Two of these go on the back of an LED panel, one for brightness and one for colour, so 40,000 a year.

Each pushes onto a potentiometer shaft, 6 mm in diameter, that ends 12.5 mm above the panel. Over its last 7 mm the shaft has a flat 1.5 mm from its axis. The potentiometer's 7 mm bush stands 2.5 mm above the panel.

The knob turns through 300° between finger and thumb. It must not rub on the panel or work loose, and it stays on by friction alone, though shaft diameters vary slightly. A battery may stand 21 mm from the shaft's axis. Keep the knob within 19 mm of the panel.

I mould the knob in ABS. It is 22 mm across, which leaves about 10 mm for a finger beside the battery, and 14 mm high. Sixteen grooves round the side give grip. They run out at the top, so they form along the mould's pull.

A solid knob would sink as it cooled, so it is a hollow cap with a 9.4 mm stem inside. The stem starts 5.5 mm above the knob's lower edge, well clear of the bush.

The stem has a D-shaped bore slightly larger than the shaft. Three small ribs in it, one on the flat and two opposite, reach about 0.1 mm into the shaft's outline. They crush as the knob is pushed on, which takes up the variation in the shaft and holds by friction. The bore ends 12.3 mm up. With the knob set 0.7 mm off the panel, the shaft stops 0.5 mm short of the bore's end.

CAD program (CadQuery, mm):

```python
"""Control knob."""

import cadquery as cq

DRAFT = 1


def boss(d, z0, z1, taper=DRAFT):
    """A circle at z0, drawn out to z1 with draft."""
    return (
        cq.Workplane("XY", origin=(0, 0, z0))
        .workplane(invert=z1 < z0)
        .circle(d / 2)
        .extrude(abs(z1 - z0), taper=taper)
    )


knob = boss(22, 0, 14, taper=3).faces(">Z").edges().fillet(1)

flutes = (
    cq.Workplane("XY", origin=(0, 0, 14))
    .workplane(invert=True)
    .polarArray(10.9, 0, 360, 16)
    .circle(2.4 / 2)
    .extrude(12, taper=DRAFT)
)
knob = knob.cut(flutes)
knob = knob.cut(boss(17.5, 0, 12, taper=3))
knob = knob.union(boss(9.4, 12, 5.5))

# for a 6 mm D shaft
d_outline = cq.Sketch().circle(3.08).push([(0, 4.58)]).rect(8, 6, mode="s")
bore = (
    cq.Workplane("XY")
    .workplane(offset=5.5)
    .placeSketch(d_outline)
    .extrude(6.8, taper=0.55)
)
knob = knob.cut(bore)

# crush ribs, 0.2 tight
ribs = (
    cq.Workplane("XY")
    .workplane(offset=6)
    .pushPoints([(0, 1.9), (-2.94, -1.7), (2.94, -1.7)])
    .circle(0.5)
    .extrude(6.5)
)
knob = knob.union(ribs)

result = knob
```
